- Carries a rod clamp and slides through a rotary hub to set the clamp's distance from the hub's axis: 20 mm or less to at least 75 mm, always with the hub's full width engaged.
- Datum: z = 0 on the face that lies on the hub; y = 0 on the centre line.
- Hub: 26 mm across, with a 60 degree dovetail groove, 16 mm wide at z = 0. Hub and clamping jaw end at z = 2.1.
- Rod clamp: stands on the outer face near one end, on an M3 screw that passes right through. A 3 × 3 × 10 mm key lies across the bar, 4.8 mm from the screw toward the hub, and the clamp takes 1.6 mm of its height.
- The clamp must not run into the hub.
- Load: 5 N at the clamp.
- 300 a year.

The length follows from the reach: 75 mm to the clamp, 13 mm to the hub's far side and some metal past the screw make at least 94 mm. At 101.6 mm the clamp reaches 82 mm.

The bar is milled from 6061-T6. The dovetail is 2.3 mm high, so the bar's shoulder clears the hub by 0.2 mm and only the dovetail bears. Above it come a step 18.2 mm wide and a plate 35.5 mm wide, 5.5 mm thick in all. The 5 N on 82 mm bend it with 410 N mm, which is at worst, square to its face, 9.5 MPa in the 2.7 mm plate alone; 6061-T6 yields at about 270 MPa.

Eight holes stand 12.7 mm apart. Seven are counterbored from the hub side, so a head there passes over the hub. The last, for the clamp, is plain: its screw head stands out, meets the hub and stops the clamp 16 mm from the axis. Beside it a cross slot 1.6 mm deep takes the key, which keeps the clamp square.

CAD program (CadQuery, mm):

```python
"""Dovetail bar."""

from math import radians, tan
import cadquery as cq

CLEAR = {2: 2.4, 2.5: 2.9, 3: 3.4}
SLIP = 0.03
DOVE_W = 16
DOVE_H = 2.3
DOVE_ANGLE = 60
DOVE_STEP = (18.2, 0.5)
DOVE_RUN = DOVE_H / tan(radians(DOVE_ANGLE))
BAR_L, BAR_W, BAR_T, BAR_TAIL, BAR_PITCH, BAR_HOLES, BAR_SEAT = 101.6, 35.5, 5.5, -60, 12.7, 8, (6.5, 3.2)
BAR_X = [BAR_TAIL + BAR_PITCH * (i + 0.5) for i in range(BAR_HOLES)]
KEY_X, KEY_W, KEY_L, KEY_DEPTH = -4.8, 3, 10, 1.6  # a DIN 6885 key beside the screw keeps the clamp square on the bar

half = [
    (DOVE_W / 2, 0),
    (DOVE_W / 2 - DOVE_RUN, DOVE_H),
    (DOVE_STEP[0] / 2, DOVE_H),
    (DOVE_STEP[0] / 2, DOVE_H + DOVE_STEP[1]),
    (BAR_W / 2, DOVE_H + DOVE_STEP[1]),
    (BAR_W / 2, BAR_T),
]

bar = (
    cq.Workplane("YZ", origin=(BAR_TAIL, 0, 0))
    .polyline(half + [(-y, z) for y, z in reversed(half)])
    .close()
    .extrude(BAR_L)
)
bar = (
    bar.faces("<Z")
    .workplane(origin=(0, 0, 0))
    .pushPoints([(x, 0) for x in BAR_X[:-1]])
    .cboreHole(CLEAR[3], *BAR_SEAT)
)
bar = bar.faces("<Z").workplane(origin=(BAR_X[-1], 0, 0)).hole(CLEAR[3])
bar = (
    bar.faces(">Z")
    .workplane(origin=(BAR_X[-1] + KEY_X, 0, BAR_T))
    .slot2D(KEY_L + 2 * 0.1 + SLIP, KEY_W + SLIP, 90)
    .cutBlind(-KEY_DEPTH)
)

result = bar
```
